A litter drawer in a carpet vacuum is a long channel of 2 mm aluminium, and its inner end has to be closed. Measured from the channel's underside, its front wall is 42 mm high and its rear wall 82 mm; it is 60 mm wide outside, with 5 mm outer bend radii. The drawer slides in through an opening 62 mm wide that reaches from 1 mm below the underside to 83 mm above it, and the housing's wall stands 4 mm beyond the channel's end. It holds about 1.3 l of grit and crumbs, which are thrown in over the front wall. 400 a year.

Litter is thrown in over the low front wall, so the end shouldn't stop at that height. I make it a full rectangle, 60 × 82 mm, as high as the rear wall. It then keeps grit from spilling over the end into the gap by the housing, and still passes the opening with 1 mm all round.

It is 2 mm aluminium 5052-H32, like the channel, so the two weld without burning through one side, and 2 mm remain to the housing's wall. The load is a couple of kilograms of dirt, which sets no thickness.

The lower corners have the channel's 5 mm outer radius, so the edges run flush for the weld. The upper ones are rounded to 2 mm for the fingers that empty it. A laser cuts the flat outline, with no bends or holes.

The model, in CadQuery:

```python
"""Tray end, drawn where it sits in the vacuum: the channel's underside lies at z = 70, the outside of its front wall at y = -329, and its inner end at x = 258."""

import cadquery as cq

HOUSING = (-465, -266, 70, 160)
HOUSING_X = (-340, 262)
TRAY_END = HOUSING_X[1] - 4
TRAY = (-329, HOUSING[1] - 3, 112, 152)
TRAY_T = 2

(y0, y1, _, top), low = TRAY, HOUSING[2]

result = (
    cq.Workplane("XY", origin=(TRAY_END, y0, low))
    .box(TRAY_T, y1 - y0, top - low, centered=False)
    .edges("|X and <Z")
    .fillet(3 + TRAY_T)
    .edges("|X and >Z")
    .fillet(2)
)
```
